Middle housing of a micro servo, 300,000 a year. It carries motor, sensor and gear pin. Datum: centre of its lower face, x toward the lead, z up, mm.
- Bottom cover: rim 23×12, located in the board's room.
- Top cover: rim 22.8×11.8 at z=10.2, opening 21×10 with a 1.3-radius boss round each screw; locate it.
- Motor, from below: x=−6.6, 8 (along x) by 10, face z=9, nose 4×0.6; must not turn.
- Sensor, from above: x=5.1, diameter 9, z=6.9–9.5, key 1.2 wide toward −x, pins down at x=7.2, y=0 and ±2.
- Steel pin: diameter 1.2, x=−1.4, foot z=6.6; 40 N sideways at z=15.5, tip held. A gear, radius 4.54, rests round it at z=9.8.
- Wheel: radius 5.24, x=5.1, from z=10.7.
- Board: x=−1.45–10.45, 9.9 wide, z=0–0.8, corners notched (x over 7.75 beyond y=±3.25 for the screw bosses, x under −0.3 beyond y=±4 for the bottom cover); stop it upward.
- Screws: four, diameter 1.2, x=±10.2, y=±4.7, right through.
- Rubber lead sleeve: 4.3×2.2, centre z=−0.5, +x end; grip it.

Parts enter from both ends, so I mould the case in PA6 and core it from above and below, with a gear deck between. The motor pocket has a flat wall against each flat of the can, which stops it turning. These walls start 0.1 mm clear, and draft narrows that toward the deck, where a 4.02 mm hole centres the nose.

The sensor presses into an 8.9 mm seat with a key slot and a window for its pins. The gear pin presses into a blind 1.17 mm hole 3.2 mm deep, long enough to hold it upright under side load. A raised pad round it carries the gear.

The 10.5 mm wheel is wider than the top cover's opening, so a 0.7 mm high lip all round would foul it. I keep a lip only at the motor's end and put two 0.8 mm pegs at the other. Ribs on the side walls stop the board. The motor-end screws run in grooves open to the pocket, because no wall fits between screw and can.

The model, in CadQuery:

```python
"""Middle case. Its lower face, the brief's z = 0, lies at z = 3.6 (LOWER_SEAM) here."""

import math
import cadquery as cq

LENGTH, WIDTH, CORNER_R = 23, 12, 0.6  # at the lower seam, where the case is widest
DRAFT, WALL, EDGE_R, ROOM_R = 0.5, 0.9, 0.15, 0.3
LOWER_SEAM = 3.6
UPPER_SEAM = 13.8
ROOM_X, ROOM_Y = LENGTH / 2 - WALL, WIDTH / 2 - WALL
OUTPUT_X, PIN_X = 5.1, -1.4
LEAD_IN, FLARE = 0.3, 0.15  # the depth of a lead-in, and its width where a wall is too thin for 45 degrees
FLARE_ANGLE = math.degrees(math.atan2(FLARE, LEAD_IN))
SLIP, PLAY, SNUG, PRESS, POT_PRESS = 0.1, 0.05, 0.02, 0.03, 0.1  # on the diameter of locating and press fits
SEAT_FLOAT = 0.1
PIN_BOSS_D = 2.4
SCREW_X = 10.2
SCREW_Y = 4.7
CLEAR_D = 1.3
GROOVE_W = 1.5
BOSS_R = 1.3
RIB_XS, RIB_T, RIB_Y, RIB_GROWTH = (2.5, 6), 0.9, 4.3, 0.2  # the board's edges lie between ribs of both case parts
DECK_TOP, PAD_H = 13.2, 0.2  # the gear deck is sunk below the seam
LIP_X, LIP_T, LIP_H, PEG_D = 7.6, 0.9, 0.7, 0.8  # a lip at the motor's end and two pegs at the lead's locate the top cover
CORE_X, CORE_Y, CORE_D = -0.2, 3.8, 2  # core-outs beside the potentiometer's seat
MODULE, MOTOR_PINION_COUNT, WHEEL_1_COUNT = 0.2, 8, 44
GEAR_1_Z = DECK_TOP + PAD_H
MOTOR_X = PIN_X - MODULE * (MOTOR_PINION_COUNT + WHEEL_1_COUNT) / 2
PIN_D = 1.2
PIN_Z = 10.2
MOTOR_D = 10
MOTOR_FLATS = 8
MOTOR_GAP = 0.1
NOSE_D = 4
MOTOR_FACE = 12.6  # it bears on the deck's underside
PARTITION_X = MOTOR_X + MOTOR_FLATS / 2 + MOTOR_GAP + WALL  # its face toward the board
POT_D, POT_H, POT_SEAT_DEPTH, POT_WINDOW_D, POT_KEY_W, POT_KEY_L = 9, 2.6, 2.7, 7.6, 1.2, 0.4
POT_Z = DECK_TOP - POT_SEAT_DEPTH
BOARD_T = 0.8
CORE_OD = 1
LEAD_Z = LOWER_SEAM - CORE_OD / 2
WAIST_W = 4.3
WAIST_H = 2.2
WAIST_SQUEEZE = 0.2


def level(z, x=0, y=0):
    return cq.Workplane("XY", origin=(x, y, z))


def inset(z):
    """How far the drafted walls have drawn in at height z."""
    return abs(z - LOWER_SEAM) * math.tan(math.radians(DRAFT))


def drafted(profile, start, end, drawn=0, angle=DRAFT):
    """The profile, drawn in by drawn at height start, and narrowing from there to height end."""
    narrower = drawn + abs(end - start) * math.tan(math.radians(angle))
    wires = [
        profile(d).outerWire().moved(cq.Location((0, 0, z)))
        for d, z in ((drawn, start), (narrower, end))
    ]
    return cq.Workplane(obj=cq.Solid.makeLoft(wires, True))


def lead_in(profile, z, inward):
    """What a pocket's mouth at height z is flared by; the pocket lies above it if inward is 1, below if -1."""
    return drafted(profile, z, z + inward * 1.5 * LEAD_IN, -FLARE, FLARE_ANGLE)


def cones(points, z, height, bottom_r, top_r):
    """Upright cones that stand at height z."""
    cone = cq.Solid.makeCone(bottom_r, top_r, height)
    return level(z).pushPoints(points).eachpoint(lambda loc: cone.moved(loc))


def rounded(face, corners, radius):
    """The face with the given corners rounded."""
    places = [cq.Vector(x, y, 0) for x, y in corners]
    return face.fillet2D(
        radius,
        [v for v in face.Vertices() if any((v.Center() - p).Length < SNUG for p in places)],
    )


def rounded_rect(x, length, width, radius):
    face = cq.Face.makeFromWires(level(0, x).rect(length, width).val())
    return face.fillet2D(radius, face.Vertices())


def outline(drawn=0):
    """The case's outline."""
    return rounded_rect(0, LENGTH - 2 * drawn, WIDTH - 2 * drawn, CORNER_R - drawn)


def end_room(back, less, drawn):
    """What the walls and two screw bosses leave free, from x = back to the lead's end."""
    x, y = ROOM_X - less - drawn, ROOM_Y - less - drawn
    boss_x, boss_y = SCREW_X - BOSS_R - less - drawn, SCREW_Y - BOSS_R - less - drawn
    back += drawn
    bosses = [(boss_x, -boss_y), (boss_x, boss_y)]
    corners = [(back, -y), (boss_x, -y), (x, -boss_y), (x, boss_y), (boss_x, y), (back, y)]
    points = corners[:2] + bosses[:1] + corners[2:4] + bosses[1:] + corners[4:]
    face = cq.Face.makeFromWires(cq.Wire.makePolygon([cq.Vector(px, py, 0) for px, py in points], close=True))
    return rounded(rounded(face, bosses, BOSS_R + drawn), corners, ROOM_R - drawn)


def board_room(drawn=0):
    return end_room(PARTITION_X, 0, drawn)


def motor_room(drawn=0):
    """The motor's pocket. Beside the motor the screws lie in open grooves."""
    r = MOTOR_D / 2 + MOTOR_GAP - drawn
    flat = MOTOR_FLATS / 2 + MOTOR_GAP - drawn
    groove = GROOVE_W / 2 - drawn
    reach = math.hypot(SCREW_X + MOTOR_X, SCREW_Y)
    turn = math.atan2(SCREW_Y, -SCREW_X - MOTOR_X)
    spread = math.asin(groove / r)
    end_r, end_spread = math.hypot(reach, groove), math.atan2(groove, reach)
    corner = math.pi - math.acos(flat / r)

    def at(radius, angle):
        return MOTOR_X + radius * math.cos(angle), radius * math.sin(angle)

    near, far = turn - spread, turn + spread
    near_mid, far_mid = (math.pi / 2 + near) / 2, (far + corner) / 2
    wire = (
        cq.Workplane("XY")
        .moveTo(MOTOR_X + flat, -r)
        .lineTo(MOTOR_X + flat, r)
        .lineTo(MOTOR_X, r)
        .threePointArc(at(r, near_mid), at(r, near))
        .lineTo(*at(end_r, turn - end_spread))
        .threePointArc(at(reach + groove, turn), at(end_r, turn + end_spread))
        .lineTo(*at(r, far))
        .threePointArc(at(r, far_mid), at(r, corner))
        .lineTo(*at(r, -corner))
        .threePointArc(at(r, -far_mid), at(r, -far))
        .lineTo(*at(end_r, -turn - end_spread))
        .threePointArc(at(reach + groove, -turn), at(end_r, -turn + end_spread))
        .lineTo(*at(r, -near))
        .threePointArc(at(r, -near_mid), (MOTOR_X, -r))
        .close()
        .val()
    )
    face = rounded(cq.Face.makeFromWires(wire), [at(r, a) for a in (near, far, -near, -far)], ROOM_R + drawn)
    corners = [at(r, corner), at(r, -corner), (MOTOR_X + flat, r), (MOTOR_X + flat, -r)]
    return rounded(face, corners, ROOM_R - drawn)


KEY_X, KEY_L, KEY_W = OUTPUT_X - POT_D / 2, 2 * POT_KEY_L + SLIP, POT_KEY_W + SNUG


def key_slot(drawn=0):
    return rounded_rect(KEY_X, KEY_L - 2 * drawn, KEY_W - 2 * drawn, EDGE_R - drawn)


seat_under, less = POT_Z - WALL, inset(UPPER_SEAM) + PLAY / 2
lip_top = UPPER_SEAM + LIP_H
case = drafted(outline, LOWER_SEAM, UPPER_SEAM)


def spigot(drawn=0):
    return end_room(0, less, drawn)


# the lip at the motor's end
lip = drafted(spigot, UPPER_SEAM, lip_top - LEAD_IN).union(
    drafted(
        spigot,
        lip_top - LEAD_IN,
        lip_top,
        inset(lip_top - LEAD_IN) - inset(UPPER_SEAM),
        FLARE_ANGLE + DRAFT,
    )
)
case = case.union(lip.rotate((0, 0, 0), (0, 0, 1), 180))

# the gear deck
deck_h = lip_top - DECK_TOP
deck = (
    level(DECK_TOP)
    .rect(2 * (ROOM_X - less - LIP_T), 2 * (ROOM_Y - less - LIP_T))
    .extrude(deck_h)
    .cut(
        level(DECK_TOP)
        .rarray(2 * (SCREW_X - less), 2 * (SCREW_Y - less), 2, 2)
        .circle(BOSS_R + LIP_T)
        .extrude(deck_h)
    )
    .union(level(DECK_TOP).rect(2 * LIP_X, 2 * (ROOM_Y - inset(UPPER_SEAM))).extrude(deck_h))
    .union(level(DECK_TOP, OUTPUT_X).circle(POT_D / 2 + LEAD_IN + PLAY).extrude(deck_h))
)
case = case.cut(deck)

peg_x, peg_y = ROOM_X - less - PEG_D / 2, SCREW_Y - BOSS_R - less - PEG_D / 2
pegs = [(peg_x, -peg_y), (peg_x, peg_y)]  # clear of the second wheel
case = case.union(level(UPPER_SEAM).pushPoints(pegs).circle(PEG_D / 2).extrude(LIP_H - LEAD_IN))
case = case.union(cones(pegs, lip_top - LEAD_IN, LEAD_IN, PEG_D / 2, PEG_D / 2 - FLARE))

# a partition parts motor and board
for room, top in ((motor_room, MOTOR_FACE), (board_room, seat_under)):
    case = case.cut(drafted(room, LOWER_SEAM, top).faces(">Z").edges().fillet(EDGE_R))
    case = case.cut(lead_in(room, LOWER_SEAM, 1))

# ribs stand out of both side walls; the board stops on these
rib_end = LOWER_SEAM + BOARD_T
rib_draw = inset(seat_under) - inset(rib_end)
for x in RIB_XS:
    for side in (-1, 1):
        case = case.union(
            level(rib_end, x, side * (RIB_Y + WALL / 2))
            .rect(RIB_T - 2 * rib_draw, WALL + RIB_GROWTH - 2 * rib_draw)
            .workplane(offset=seat_under - rib_end)
            .rect(RIB_T, WALL + RIB_GROWTH)
            .loft(ruled=True)
        )

# both case parts close on the grommet's waist, which then grips the lead
case = case.cut(level(LEAD_Z, ROOM_X + WALL / 2).box(2 * WALL, WAIST_W, WAIST_H - WAIST_SQUEEZE))

# centres the motor's nose
nose_r = (NOSE_D + SNUG) / 2
case = case.cut(level(MOTOR_FACE, MOTOR_X).circle(nose_r).extrude(DECK_TOP - MOTOR_FACE))
case = case.cut(cones([(MOTOR_X, 0)], MOTOR_FACE, LEAD_IN, nose_r + FLARE, nose_r))

# the potentiometer's seat, keyed, with a window for its pins
pot_r = (POT_D - POT_PRESS) / 2
case = case.cut(level(POT_Z, OUTPUT_X).circle(pot_r).extrude(POT_SEAT_DEPTH))
case = case.cut(level(seat_under, OUTPUT_X).circle(POT_WINDOW_D / 2).extrude(POT_SEAT_DEPTH + WALL))
case = case.cut(cones([(OUTPUT_X, 0)], DECK_TOP - LEAD_IN, LEAD_IN, pot_r, pot_r + LEAD_IN))
key_depth = POT_SEAT_DEPTH + SEAT_FLOAT - POT_H / 2
case = case.cut(
    level(DECK_TOP - key_depth, KEY_X).rect(KEY_L, KEY_W).extrude(key_depth).edges("|Z").fillet(EDGE_R)
)
case = case.cut(lead_in(key_slot, DECK_TOP, -1))
case = case.cut(
    cones(
        [(CORE_X, CORE_Y), (CORE_X, -CORE_Y)],
        seat_under,
        MOTOR_FACE - seat_under,
        CORE_D / 2,
        CORE_D / 2 - inset(MOTOR_FACE) + inset(seat_under),
    )
)

# thrust pad and seat of the gear pin
pin_r = (PIN_D - PRESS) / 2
case = case.union(level(DECK_TOP, PIN_X).circle(PIN_BOSS_D / 2).extrude(PAD_H))
case = case.cut(level(PIN_Z, PIN_X).circle(pin_r).extrude(GEAR_1_Z - PIN_Z))
case = case.cut(cones([(PIN_X, 0)], GEAR_1_Z - LEAD_IN, LEAD_IN, pin_r, pin_r + FLARE))

# the grooves lead the screws into these
case = case.cut(
    level(MOTOR_FACE - LEAD_IN)
    .pushPoints([(-SCREW_X, -SCREW_Y), (-SCREW_X, SCREW_Y)])
    .circle(CLEAR_D / 2)
    .extrude(UPPER_SEAM - MOTOR_FACE + LEAD_IN)
)

# screw passages, cored from both ends
waist, half = (LOWER_SEAM + UPPER_SEAM) / 2, (UPPER_SEAM - LOWER_SEAM) / 2
screws = [(SCREW_X, -SCREW_Y), (SCREW_X, SCREW_Y)]
mouth_r = (CLEAR_D + inset(waist)) / 2
case = case.cut(cones(screws, waist, half, CLEAR_D / 2, CLEAR_D / 2 + inset(waist)))
case = case.cut(cones(screws, LOWER_SEAM, half, CLEAR_D / 2 + inset(waist), CLEAR_D / 2))
case = case.cut(cones(screws, LOWER_SEAM, LEAD_IN, mouth_r + FLARE, mouth_r))

result = case
```
